The suction hose of a palletizing gripper needs a connection on the gripper's lid. Take the lid's top face, on the axis of its air hole, as datum.

- The hole is 50 mm wide through 10 mm of aluminium.
- Four M4 threads, 7.2 mm deep, lie on a 68 mm circle at 45° to the lid's edges.
- The hose fits a 50 mm spigot and is held by a band clamp. Hose and clamp need at least 35 mm of straight length.
- An electrical connector stands 42 mm from the axis.
- Air flow about 150 m³/h, vacuum up to 50 kPa, no leak at the lid.
- A snagged hose pulls sideways with 200 N at the top.
- 100 a year.

Everything here is round, so it is turned from hollow aluminium 6061 bar and anodised dark. The spigot is 50 mm outside and 44 mm inside, and the air moves at 27 m/s. It stands 62 mm above the lid, 56 mm of that clear of the flange, so hose and clamp fit with room to spare.

Pulled with 200 N at the top, the tube bends with 200 x 56 mm at the flange: 2.3 MPa. The 3 mm wall is ample.

The flange is 82 mm wide, just inside the connector, and 6 mm thick. That takes countersunk M4 heads flush and leaves an M4 x 12 screw 6 mm of thread. Below it a pilot of 49.9 x 8 mm centres the piece. An O-ring in its groove, squeezed 20%, seals against the hole's wall, so the flange needs no gasket.

CAD program (FreeCAD, mm):

```python
"""Hose stub."""

import math
import FreeCAD as App
import Part
from FreeCAD import Vector

STUB_D, STUB_BORE, STUB_H = 50, 44, 62
FLANGE_D, FLANGE_T, FLANGE_PCD = 82, 6, 68
STUB_PILOT = 8
RING_GROOVE_W = 2
RING_GROOVE_DEPTH = 1.2
RING_LAND = 1.5
PILOT_PLAY = 0.1
CLEAR = {3: 3.4, 4: 4.5, 5: 5.5, 6: 6.6}
FLAT_HEAD = 2.24  # ISO 10642 head, in thread diameters
BREAK = 0.5  # lead-in chamfers


def polar(radius, angle):
    return radius * math.cos(math.radians(angle)), radius * math.sin(math.radians(angle))


FLANGE_HOLES = [polar(FLANGE_PCD / 2, 45 + 90 * k) for k in range(4)]


def countersunk(size, depth, top):
    down = Vector(0, 0, -1)
    head = FLAT_HEAD * size / 2
    hole = Part.makeCylinder(CLEAR[size] / 2, depth, top, down)
    return hole.fuse(Part.makeCone(head, 0, head, top, down))


RING_INSET = RING_LAND + RING_GROOVE_W / 2
STUB_RING = RING_INSET - STUB_PILOT

bore_r = STUB_BORE / 2
stub_r = STUB_D / 2
pilot_r = (STUB_D - PILOT_PLAY) / 2
groove_r = stub_r - RING_GROOVE_DEPTH
flange_r = FLANGE_D / 2

# Half section as (radius, z), from the foot of the bore outwards and up
section = [
    (bore_r, -STUB_PILOT),
    (pilot_r - BREAK, -STUB_PILOT),
    (pilot_r, -STUB_PILOT + BREAK),
    (pilot_r, STUB_RING - RING_GROOVE_W / 2),
    (groove_r, STUB_RING - RING_GROOVE_W / 2),
    (groove_r, STUB_RING + RING_GROOVE_W / 2),
    (pilot_r, STUB_RING + RING_GROOVE_W / 2),
    (pilot_r, 0),
    (flange_r - BREAK, 0),
    (flange_r, BREAK),
    (flange_r, FLANGE_T - BREAK),
    (flange_r - BREAK, FLANGE_T),
    (stub_r, FLANGE_T),
    (stub_r, STUB_H - BREAK),
    (stub_r - BREAK, STUB_H),
    (bore_r, STUB_H),
]
points = [Vector(r, 0, z) for r, z in section]
profile = Part.Face(Part.makePolygon(points + points[:1]))
stub = profile.revolve(Vector(0, 0, 0), Vector(0, 0, 1), 360)

for x, y in FLANGE_HOLES:
    stub = stub.cut(countersunk(4, FLANGE_T, Vector(x, y, FLANGE_T)))

result = stub
Part.show(result)
```
